Inside a packing machine's cabinet, two gears and a shaft coupling drive the film wheels. They need a cover that keeps cables and hands off and catches grease. Sizes in mm: x from midway between the gears, depth from the back of their bearing blocks.

- Gears: 44 across, at x ±20, teeth at depth 1.5 to 13.5. The left gear and its block swing 2.6 outward.
- Coupling: 25 across, at x 20, depth 24.8 to 49.8. A key must reach its M4 set screws from the right, at depth 30.8 and 42.8.
- Two pillars of 14, at x 20 and 38 above and below the shafts, carry the motor plate, whose front is at depth 51.8. Their 9.95 spigots enter that plate.
- The teeth are greased monthly from the right.
- The motor's cable is tied to the cover's left side, on a 19 square mount at depth 36.8.
- No load besides the cable; 500 a year.

Pillars and motor plate are there already, so the guard is simply clamped between them and needs no screws of its own. It is a pan of 1.2 mm galvanised sheet, 97 × 99 mm and 49.5 mm deep, open toward the bearing blocks. Laser and brake make it without special tools, and the zinc saves painting. The corners stay open, as nothing there has to be tight.

The width follows from the left gear. Swung out, its teeth reach 44.6 mm from the middle, and the wall's inside is at 47.3 mm. The rim stops 2.3 mm short of the blocks, so the left one can swing without rubbing.

The guard alone does not keep fingers off. The blocks are 36 mm wide and the gears 44, so beside each block a gap of 9.3 mm leads straight to the teeth. A lip on the rim can't close it: the guard slides on over the gears, and they stand 4 mm wider than the blocks on each side. So the closed cabinet has to keep hands out while the machine runs. Its right panel is held by six screws, comes off for greasing and has no switch that stops the drive. The panel's designer is therefore asked for a label of 120 × 78 mm on its outside: pull the mains plug before taking it off. The label only warns: with the plug left in, fingers can still reach turning teeth.

In the back, two 10.3 mm holes pass the pillars' spigots. A 27 mm hole clears the coupling, which ends only 0.8 mm from the sheet.

The right side has three holes: 7 mm over the teeth for grease, and two of 6 mm for the key to the coupling's screws. The left side is plain, for the cable mount.

The part in OpenSCAD (millimetres):

```openscad
// Gear guard. A pan round gears and coupling, clamped against the motor plate; a key reaches the coupling through its side.
// z = 0 is the outside of its back, at the brief's depth 51.8, and z points toward the motor.
// Constants that end in _Y or _BACK count from the cabinet's front.

$fn = 96;

SIDES = [-1, 1];
SHEET = 1.2;
INNER_T = 6;
INNER_BACK = SHEET + INNER_T;
WHEEL_X = 20;
BLOCK_Y = INNER_BACK + 1;
BLOCK_L = 40;
BLOCK_BACK = BLOCK_Y + BLOCK_L;
MOTOR_Y = 106;
MOTOR_PLATE_T = 6;
PILLAR_Z = 38;
PILOT_D = 10;
COUPLING_Y = MOTOR_Y - 33;
COUPLING_SCREW_Z = [6, 18];
GUARD_Y = MOTOR_Y - MOTOR_PLATE_T;
GUARD_W = 2 * WHEEL_X + 57;
GUARD_H = 2 * PILLAR_Z + 23;
eps = 0.01;

// Area under a bend: round corners of radius r about centres at x and -x, open straight down to the bottom.
module under_bend(x, y, r, bottom) {
    hull() {
        for (s = SIDES) translate([s * x, y]) circle(r);
        translate([-x - r, bottom]) square([2 * (x + r), y - bottom]);
    }
}

// Section of a bent sheet: a web with its face on y = 0 and a flange down each side, the inner radius is t.
module folded(span, depth, t) {
    difference() {
        under_bend(span / 2 - 2 * t, -2 * t, 2 * t, -depth);
        under_bend(span / 2 - 2 * t, -2 * t, t, -depth - 1);
    }
}

// A hole down from the origin, open at both ends.
module drill(d, depth) {
    translate([0, 0, -depth - eps]) cylinder(d = d, h = depth + 2 * eps);
}

// A sheet with its face on z = 0 and four flanges folded down, relieved at the corners.
module pan(w, h, depth, t) {
    rotate([90, 0, 0])
        linear_extrude(height = 2 * (h / 2 - 2 * t), center = true) folded(w, depth, t);
    rotate([90, 0, 90])
        linear_extrude(height = 2 * (w / 2 - 2 * t), center = true) folded(h, depth, t);
}

difference() {
    pan(GUARD_W, GUARD_H, GUARD_Y - BLOCK_BACK - 2.3, SHEET);

    translate([WHEEL_X, 0, 0]) {
        drill(27, SHEET);
        for (s = SIDES) translate([0, s * PILLAR_Z, 0]) drill(PILOT_D + 0.3, SHEET);
    }

    // for greasing the gears
    translate([GUARD_W / 2, 0, BLOCK_BACK + 9 - GUARD_Y]) rotate([0, 90, 0]) drill(7, SHEET);

    for (z = COUPLING_SCREW_Z)
        translate([GUARD_W / 2, 0, COUPLING_Y + z - GUARD_Y]) rotate([0, 90, 0]) drill(6, SHEET);
}
```
